The sensors behind a servo motor's rear shield need a cover that also spaces the encoder's adapter from the shield. Datum: the shield's shoulder, on the shaft axis, plus toward the tail.

At 0 the shield offers a spigot for a 124 bore, 6 long, with an O-ring. At +80 the adapter offers one for a 116 bore, also 6 long, on a flange 120 across. Both must run true to each other, as the encoder hangs on them. Four M5 tie screws on a 98 circle pass inside and squeeze the part between the two shoulders with about 5 kN each. A sensor board 80 across lies inside at about +25.

One M23 socket leaves through the side at +21.5. Its flange is 25 square with M2.5 screws on a 19.8 square, and it needs a 20 mm hole and a flat sealing face. Beside it there must be room for a label. Coolant spray outside. 2,000 a year.

It is a thin drum with a flat for a socket, made 2,000 times a year, so it is die cast in A380. The die parts across the axis at +21.5, the middle of the socket pad. Drum and pad then draft both ways from that seam, and no slide is needed to form the pad.

Both seats are bored in one chucking, which keeps shield and adapter in line. Each has a 1 mm lead-in for its O-ring. The outside is 130 mm and steps down to 124.

At the rear joint the contact ring is only 1 mm wide, from the bore's lead-in to the adapter's edge. The ties load it with 20 kN over 374 mm², or 53 MPa, well within A380.

The 31 mm pad is milled flat at radius 66.5. Its M2.5 threads are blind, so no screw opens a path past the gasket. A panel 36 wide, raised 1.2 mm, takes the label.

The part in CadQuery (millimetres):

```python
"""Drum."""

import math
import cadquery as cq

LEAD_IN, RING_LEAD_IN = 0.5, 1  # the second, where an O-ring enters
STOCK = 0.6  # machining stock on die castings
DRAFT = 1.5
PITCH = {2.5: 0.45, 3: 0.5, 4: 0.7, 5: 0.8, 6: 1, 8: 1.25, 12: 1.75}
TAIL_SPIGOT_L = 6
DRUM_L = 80
DRUM_D, DRUM_SEAM, DRUM_STEP, DRUM_REAR_D = 130, 21.5, 42, 124
SEAM_BEAD = 0.4
DRUM_SEATS = (124, 116)
PAD = 31
PAD_R = 66.5
PANEL_W, PANEL_H, PANEL_TURN = 36, 1.2, 46  # the raised panel for the feedback's label
FEEDBACK_SCREWS = 19.8
FEEDBACK_HOLE = 20
FEEDBACK_THREAD = 3.7  # blind, so that no screw passes the gasket by


def lean(length, angle=DRAFT):
    return length * math.tan(math.radians(angle))


def radial(angle, r, z):
    """The plane that faces outward at this angle and radius, with its x along the axis."""
    x, y = math.cos(math.radians(angle)), math.sin(math.radians(angle))
    return cq.Plane(origin=(r * x, r * y, z), xDir=(0, 0, 1), normal=(x, y, 0))


def outline(*points):
    """A closed sketch through points; a third number rounds that corner."""
    sketch = cq.Sketch().polygon([p[:2] for p in (*points, points[0])])
    for p in points:
        if len(p) > 2:
            sketch = sketch.reset().vertices(cq.selectors.NearestToPointSelector((p[0], p[1], 0))).fillet(p[2])
    return sketch.reset()


def revolved(*points):
    """The outline through (radius, z) points, turned about the z axis."""
    return cq.Workplane("XZ").placeSketch(outline(*points)).revolve(360, (0, 0, 0), (0, 1, 0))


def seat(d, mouth, floor, lead=LEAD_IN):
    """From the mouth to the floor of a bore, with its lead-in."""
    return [(d / 2 + lead, mouth), (d / 2, mouth + math.copysign(lead, floor - mouth)), (d / 2, floor)]


def tapped(d, depth):
    """A blind tapped hole from z = 0 downward, with the tap drill's run-out and point."""
    core, drilled = (d - PITCH[d]) / 2, depth + 2 * PITCH[d]
    return revolved((0, 0), (d / 2, 0), (d / 2, -depth), (core, -depth), (core, -drilled), (0, -drilled - lean(core, 20)))


def pad_face(width):
    """The drum's pads seen from outside, drafted both ways from the die's seam."""
    half, side = PAD / 2, width / 2
    return outline((-half, side - lean(half), 2), (0, side), (half, side - lean(half), 2),
                   (half, lean(half) - side, 2), (0, -side), (-half, lean(half) - side, 2))


def socket_pad():
    high = PAD_R + STOCK + 0.2
    profile = outline((0, 0), (high - lean(DRUM_SEAM), 0), (high, DRUM_SEAM), (high - lean(DRUM_SEAM), 2 * DRUM_SEAM), (0, 2 * DRUM_SEAM))
    return (
        cq.Workplane(radial(90, PAD_R - 5, DRUM_SEAM))
        .placeSketch(pad_face(PAD))
        .extrude(7)
        .intersect(cq.Workplane("YZ").placeSketch(profile).extrude(PAD, both=True))
    )


def label_panel():
    inner, high = DRUM_D / 2 - 2, DRUM_D / 2 + PANEL_H
    return (
        cq.Workplane(radial(90, DRUM_D / 4, DRUM_SEAM))
        .placeSketch(pad_face(PANEL_W))
        .extrude(DRUM_D / 2)
        .intersect(revolved((inner, 0), (high - lean(DRUM_SEAM), 0), (high, DRUM_SEAM), (high - lean(DRUM_SEAM), 2 * DRUM_SEAM), (inner, 2 * DRUM_SEAM)))
    )


def cast_drum():
    s, r, rear, front_bore, rear_bore = STOCK, DRUM_D / 2, DRUM_REAR_D / 2, DRUM_SEATS[0] / 2 - STOCK, DRUM_SEATS[1] / 2 - STOCK
    return (
        revolved(
            (r - lean(DRUM_SEAM), -s), (r, DRUM_SEAM - SEAM_BEAD), (r + SEAM_BEAD, DRUM_SEAM), (r, DRUM_SEAM + SEAM_BEAD), (r - lean(DRUM_STEP - DRUM_SEAM), DRUM_STEP, 2),
            (rear, DRUM_STEP + 3, 2), (rear - lean(DRUM_L - DRUM_STEP - 3), DRUM_L + s, 2), (rear_bore - 0.3, DRUM_L + s), (rear_bore + 0.4, DRUM_STEP + 4), (front_bore - 1.2, DRUM_STEP - 2, 3), (front_bore, -s))
        .union(socket_pad())
        .union(label_panel().rotate((0, 0, 0), (0, 0, 1), PANEL_TURN))
    )


socket = cq.Workplane(radial(90, PAD_R, DRUM_SEAM))
thread = tapped(2.5, FEEDBACK_THREAD).val()

drum = (
    cast_drum()
    .cut(revolved((DRUM_D, 0), *seat(DRUM_SEATS[0], 0, TAIL_SPIGOT_L + 1, RING_LEAD_IN), (0, TAIL_SPIGOT_L + 1), (0, -2), (DRUM_D, -2)))
    .cut(revolved((DRUM_D, DRUM_L), *seat(DRUM_SEATS[1], DRUM_L, DRUM_STEP, RING_LEAD_IN), (0, DRUM_STEP), (0, DRUM_L + 2), (DRUM_D, DRUM_L + 2)))
    .cut(socket.box(PAD + 2, PAD + 2, 2, centered=(True, True, False)))
    .cut(socket.circle(FEEDBACK_HOLE / 2).extrude(-12))
    .cut(socket.rarray(FEEDBACK_SCREWS, FEEDBACK_SCREWS, 2, 2).eachpoint(lambda loc: thread.moved(loc), True))
)

result = drum
```
